One arm of the drone carries a rod antenna, which hangs straight down from the underside of the motor pod. Please design what holds it.

Datum is the cable hole, 5 mm across, in the flat plate that closes the pod from below. The hole is also the pod's outboard drain, and the plate ends 5 mm outboard of its centre. Two M3 threads lie 11 mm to either side of it, behind the 3 mm plate, each 10 mm deep. Cooling fins on the plate begin 21 mm inboard of the hole and must stay free.

The antenna weighs 20 g and is 96 mm long, with a 14 mm shoulder and a hollow M8 stud 9 mm long. Its lead ends in a plug 3.5 mm across, which has to pass from the stud up into the pod. Vibration from the motor and rain are constant. One per aircraft, so 60 a year.

The antenna's thread, the lead and the flange all share one axis, so this is a turned piece of 6061 with two drilled screw holes and a weep hole.

The flange is 34 mm across, so it ends 4 mm short of the fins. Outboard it overhangs the plate's edge by 12 mm, with a 3 mm gap to the pod above; the rest bears on the plate. It tapers to a 14 mm stem, which matches the antenna's shoulder. The whole is 38 mm long.

The screws pass 4 mm of flange. Below that, 6.5 mm counterbores run down through the taper, so a driver reaches the heads from underneath. They miss the stem by 0.75 mm. M3 × 14 screws then reach 7 mm into the pod's threads.

A 5 mm bore runs right through and passes the 3.5 mm plug. At the lower end it opens into an M8 thread 12 mm deep, so the 9 mm stud seats on its shoulder before it runs out of thread.

The bore also takes what the pod drains, and the stud closes its lower end. With no other way out, up to 29 mm of water would stand there and run into the hollow stud. So a 3 mm weep hole goes through one wall of the stem, a quarter turn from the screws. It is centred 10 mm above the lower end, so its lower edge lies 0.5 mm below the stud's top and the water runs out there. The stud's hollow is sealed round the lead with neutral-cure silicone before the antenna is screwed in, flush with the stud's top so that the weep hole stays open.

The part in FreeCAD (millimetres):

```python
"""Rod mount."""

import FreeCAD as App
import Part
from FreeCAD import Vector

PITCH = {3: 0.5, 4: 0.7, 5: 0.8, 6: 1.0, 8: 1.25}
CLEARANCE = {3: 3.4, 4: 4.5, 5: 5.5}
POCKET = (-82, 26)
ESC_SCREWS = [(x, y) for x in (POCKET[0] - 5, POCKET[1] + 5) for y in (-11, 11)]
DRAIN_D = 5
MOUNT_D, MOUNT_STEM, MOUNT_L = 34, 14, 38
MOUNT_WEEP_D, MOUNT_WEEP_UP = 3, 10  # drains the bore at the top of the antenna's stud
ROD_MOUNT = [(MOUNT_STEM, -MOUNT_L, 0.4), (MOUNT_STEM, -22), (MOUNT_D, -5), (MOUNT_D, 0), (DRAIN_D, 0), (DRAIN_D, -MOUNT_L)]
DOWN = Vector(0, 0, -1)


def chamfered(rows):
    """The corners (radius, place) of a half section, with its chamfers cut."""
    points, out = [Vector(row[0] / 2, 0, row[1]) for row in rows], []
    for k, row in enumerate(rows):
        near = (points[k - 1], points[(k + 1) % len(rows)])
        out += [points[k] + (p - points[k]).normalize() * row[2] for p in near] if len(row) > 2 else [points[k]]
    return out


def half_section(rows):
    points = chamfered(rows)
    return Part.Face(Part.makePolygon(points + points[:1]))


def sink(shape, d, depth, place, direction=DOWN):
    """A hole into the shape from the given place."""
    return shape.cut(Part.makeCylinder(d / 2, depth, place, direction))


def tapped(shape, d, depth, place, direction=DOWN):
    """A blind thread, with its core hole two pitches deeper."""
    shape = sink(shape, d, depth, place, direction)
    return sink(shape, round(d - PITCH[d], 1), depth + 2 * PITCH[d], place, direction)


mount = half_section(ROD_MOUNT).revolve(Vector(0, 0, 0), Vector(0, 0, 1), 360)
for _, y in ESC_SCREWS[2:]:
    mount = sink(mount, CLEARANCE[3], 4, Vector(0, y, 0))
    mount = sink(mount, 6.5, MOUNT_L, Vector(0, y, -4))
mount = tapped(mount, 8, 12, Vector(0, 0, -MOUNT_L), Vector(0, 0, 1))
# from the axis out through one wall
mount = sink(mount, MOUNT_WEEP_D, MOUNT_STEM, Vector(0, 0, MOUNT_WEEP_UP - MOUNT_L), Vector(-1, 0, 0))

result = mount.removeSplitter()
Part.show(result)
```
